A worm reducer with its motor, 13.6 kg together, stands behind an ice cream freezer, and its feet must be held 25 mm above a flat 5 mm steel bed. The reducer's underside is 120 mm wide and 86 mm long, with four M8 threads, 14 mm deep, at 80 mm across and 70 mm along; the bed has 9 mm holes in line with them. The drive reacts with up to 32 N m about an axis along the reducer, water may drip here, and with two supports to a machine 400 are needed a year.

One bar under each pair of feet fills the gap. It is 25 mm square, so standard bar gives the height without milling, and 110 mm long, just inside the reducer's 120 mm width.

Two 9 mm holes, 80 mm apart, let M8 screws pass from under the bed through the bar into the reducer. A 40 mm screw crosses 5 mm of bed and 25 mm of bar and leaves 10 mm in the thread.

If the feet took all the torque, each side would see 32/0.08 = 400 N up or down. The two bars share that, 200 N at each end, so strength doesn't choose the material. Aluminium 6061-T6 doesn't rust under drips and saws and drills quickly. After drilling, the pieces are tumbled to take off the burrs.

The model, in CadQuery:

```python
"""Reducer riser."""

import cadquery as cq

CLEAR = {3: 3.4, 4: 4.5, 5: 5.5, 6: 6.6, 8: 9}  # ISO 273 medium
BED_Z = 770
FREEZER_Z = 860
BED_T = 5
BED_TOP = BED_Z + BED_T - FREEZER_Z
REDUCER_FOOT = 60
REDUCER_BOLTS = (80, 70)

riser = (
    cq.Workplane("XY")
    .box(110, 25, -REDUCER_FOOT - BED_TOP, centered=(True, True, False))
    .faces(">Z")
    .workplane(origin=(0, 0, 0))
    .rarray(REDUCER_BOLTS[0], 1, 2, 1)
    .hole(CLEAR[8])
)

result = riser
```
